A quadcopter's camera tilts through 90° between two arms in front of the belly. This is the left one, and the tilt motor reacts against it. The datum is the tilt axis: x forward, y to the left, z up.

- Camera housing: side face at y 16.3, wall 1.2 mm, with a 6.6 mm bore on the axis.
- Servo output, inside that bore: 3.6 mm round with a flat on top, 1.2 mm from centre, ending at y 17.2. Peak torque is 0.03 N m.
- Belly: its front face is at x −17.5. Behind it is a slot from x −29.1, y 16.4 to 21.6, z 0.3 to 6.1, closed by a panel below. A 1.4 mm screw passes up through it at x −21, y 18.8.
- A nose-down landing puts 40 N upward on this arm at the axis.
- The belly's seam, at z 2.7, should appear to run on along the outside.
- Quantity: 50,000 a year.

The arm is a cantilever with a bearing at one end and a clamp at the other. I mould it in ABS and draw it along the tilt axis, so the trunnion and the servo's socket come straight out of the tool. Slides form the screw hole and a small well in the top of the round end.

The trunnion is 6.4 mm across, with 0.1 mm of play all round, and reaches in to y 14.4. Its socket takes 2.8 mm of the servo's output, flat included. A boss stops 0.2 mm short of the housing.

The lug fills the belly's slot. It is a channel 5.8 mm deep and 5 mm wide with 1.7 mm flanges, left solid round the screw. At the belly's face the moment is 40 × 17.5 = 700 N mm; over 26.5 mm³ that is 26 MPa. Ahead of it the arm is a hollow plate, open toward the camera. A shallow groove carries the seam line on.

The model, in FreeCAD:

```python
"""Left camera arm."""

import math
import FreeCAD as App
import Part
from FreeCAD import Vector

WALL = 1.2
BIG_SCREW, SMALL_SCREW = 1.7, 1.4  # tapping screws
CLEAR = {BIG_SCREW: 1.9, SMALL_SCREW: 1.6}
BELLY_SEAM = 32
BELLY = 27
BELLY_FRONT = 59.5
PANEL_SCREW_FRONT = (56, 18.8)
TILT_X, TILT_Z = 77, 29.3
CAMERA_HALF = 16.3
TRUNNION_D, TRUNNION_END = 6.4, 14.4
YOKE_IN, YOKE_OUT, YOKE_R, YOKE_LOW, YOKE_HIGH = 17.7, 22.7, 7.7, BELLY, 36.8
YOKE_WELL = 4.8
LUG_LOW, LUG_HIGH, LUG_IN, LUG_OUT, LUG_TAIL = 29.6, 35.4, 16.5, 21.5, 48
LUG_FLANGE = 1.7
SERVO_SHAFT = 3.6
SERVO_FLAT = 1.2


def tan(degrees):
    return math.tan(math.radians(degrees))


def outline(corners, z=0, inset=0):
    """A closed wire through corners (x, y, radius) that run anticlockwise, moved in by inset."""
    points, runs = [Vector(c[0], c[1], z) for c in corners], []
    for k, corner in enumerate(corners):
        a = (points[k] - points[k - 1]).normalize()
        b = (points[(k + 1) % len(points)] - points[k]).normalize()
        left_a, left_b = Vector(-a.y, a.x, 0), Vector(-b.y, b.x, 0)
        tip = points[k] + (left_a + left_b) * (inset / (1 + a.dot(b)))
        turn = math.atan2(a.cross(b).z, a.dot(b))
        radius = max(corner[2] - math.copysign(1, turn) * inset, 0.2) if len(corner) > 2 and corner[2] else 0
        reach = radius * math.tan(abs(turn) / 2)
        middle = tip + (b - a).normalize() * (radius / math.cos(turn / 2) - radius)
        runs.append((tip - a * reach, middle, tip + b * reach))
    edges = []
    for k, (start, middle, end) in enumerate(runs):
        if (end - start).Length > 1e-6:
            edges.append(Part.Arc(start, middle, end).toShape())
        edges.append(Part.LineSegment(end, runs[(k + 1) % len(runs)][0]).toShape())
    return Part.Wire(edges)


def rectangle(x0, x1, y0, y1, r=0):
    x0, x1, y0, y1 = *sorted((x0, x1)), *sorted((y0, y1))
    return [(x0, y0, r), (x1, y0, r), (x1, y1, r), (x0, y1, r)]


def prism(corners, z0, z1, draft=1, inset=0):
    """The outline at z0, narrowing by the draft toward z1."""
    if not draft:
        return Part.Face(outline(corners, z0, inset)).extrude(Vector(0, 0, z1 - z0))
    return Part.makeLoft([outline(corners, z0, inset), outline(corners, z1, inset + abs(z1 - z0) * tan(draft))], True, True)


def slab(x0, x1, y0, y1, z0, z1, r=0, draft=0):
    return prism(rectangle(x0, x1, y0, y1, r), z0, z1, draft)


def post(x, y, z0, z1, d, draft=0):
    """A round post of diameter d at z0, narrowing by the draft toward z1."""
    height = abs(z1 - z0)
    solid = Part.makeCone(d / 2, d / 2 - height * tan(draft), height) if draft else Part.makeCylinder(d / 2, height)
    solid.Placement = App.Placement(Vector(x, y, z0), App.Rotation(Vector(1, 0, 0), 180 if z1 < z0 else 0))
    return solid


def turned(profile):
    """A solid of revolution about z from corners (radius, z, corner radius)."""
    return Part.Face(along_y(outline(profile))).revolve(Vector(0, 0, 0), Vector(0, 0, 1), 360)


def along_y(shape):
    """A shape drawn on z, laid so that its (x, y, z) are the piece's (x, z, -y)."""
    return shape.rotated(Vector(0, 0, 0), Vector(1, 0, 0), 90)


def servo_shaft(play, y0, y1):
    """The servo's output, with its flat."""
    return along_y(post(0, 0, -y0, -y1, SERVO_SHAFT + 2 * play).cut(slab(-3, 3, SERVO_FLAT + play, 4, -30, 30)))


def yoke_outline():
    root, low, high = BELLY_FRONT + 0.25 - TILT_X, YOKE_LOW - TILT_Z, YOKE_HIGH - TILT_Z
    return [(root, low), (0, low), (0, high), (root + 0.6, high, 3.5)]


def yoke_well():
    return post(YOKE_WELL, (YOKE_IN + YOKE_OUT) / 2 + 0.1, 3.4, 30, 2.6, -1)


def yoke_hole():
    """For the panel screw that clamps the lug."""
    return post(PANEL_SCREW_FRONT[0] - TILT_X, PANEL_SCREW_FRONT[1], LUG_LOW - TILT_Z, 30, CLEAR[SMALL_SCREW])


def lug_pockets(grow=0.0):
    """They core the lug out to a channel, ahead of its screw and behind it"""
    x, low, high = PANEL_SCREW_FRONT[0], LUG_LOW + LUG_FLANGE - TILT_Z, LUG_HIGH - LUG_FLANGE - TILT_Z
    return [along_y(slab(x0 - TILT_X - grow, x1 - TILT_X + grow, low - grow, high + grow, 1 - LUG_IN, WALL - LUG_OUT - grow, 0.5, 1)) for x0, x1 in ((LUG_TAIL + 2, x - 2.2), (x + 2.2, BELLY_FRONT + 3.4))]


driven = True

side = yoke_outline()
lug = (LUG_TAIL - TILT_X, side[0][0] + 4.5, LUG_LOW - TILT_Z, LUG_HIGH - TILT_Z)

arm = along_y(prism(side, -YOKE_IN, -YOKE_OUT, 1))
arm = arm.fuse(along_y(post(0, 0, -YOKE_IN, -YOKE_OUT - 0.3, 2 * YOKE_R + 0.2, 1))).removeSplitter()
arm = arm.fuse(along_y(post(0, 0, -YOKE_IN, -CAMERA_HALF - 0.2, 2 * YOKE_R - 0.6, 1))).removeSplitter()
hollow = prism(side, -YOKE_IN + 0.01, -YOKE_OUT + WALL, 1, WALL + 0.2).cut(post(0, 0, -YOKE_IN + 1, -30, 2 * YOKE_R - 0.3, -1))
arm = arm.cut([along_y(hollow), along_y(post(0, 0, -CAMERA_HALF, -YOKE_OUT + 0.9, 2 * YOKE_R - 2.8, 1))]).removeSplitter()
arm = arm.fuse([along_y(slab(*lug, -YOKE_IN, -end, draft=0.6)) for end in (LUG_IN, LUG_OUT)]).removeSplitter()
trunnion = turned([(0, -YOKE_OUT + 0.5), (TRUNNION_D / 2 + 0.1, -YOKE_OUT + 0.5), (TRUNNION_D / 2 - 0.02, -TRUNNION_END - 0.3), (TRUNNION_D / 2 - 0.3, -TRUNNION_END), (0, -TRUNNION_END)])
arm = arm.fuse(along_y(trunnion)).removeSplitter()
block = slab(YOKE_WELL - 2.2, YOKE_R, 1.8, YOKE_R, -YOKE_IN, -YOKE_OUT + 0.5, draft=-1).common(post(0, 0, 0, -30, 2 * YOKE_R - 1))
arm = arm.fuse(along_y(block)).removeSplitter()
arm = arm.cut([yoke_well(), *lug_pockets()]).removeSplitter()
seam = BELLY_SEAM - TILT_Z  # the belly's seam runs on along the arm as a groove
arm = arm.cut(along_y(slab(side[0][0] - 1, -YOKE_R - 0.6, seam - 0.2, seam + 0.2, 0.2 - YOKE_OUT, -30))).removeSplitter()
arm = arm.cut(along_y(post(0, 0, -TRUNNION_END + 1, -YOKE_OUT + 1, 2.4 if driven else 4, 1))).removeSplitter()
if driven:
    arm = arm.cut(servo_shaft(0.02, TRUNNION_END - 1, TRUNNION_END + 2.9)).removeSplitter()
arm = arm.cut(yoke_hole()).removeSplitter()

result = arm
Part.show(result)
```
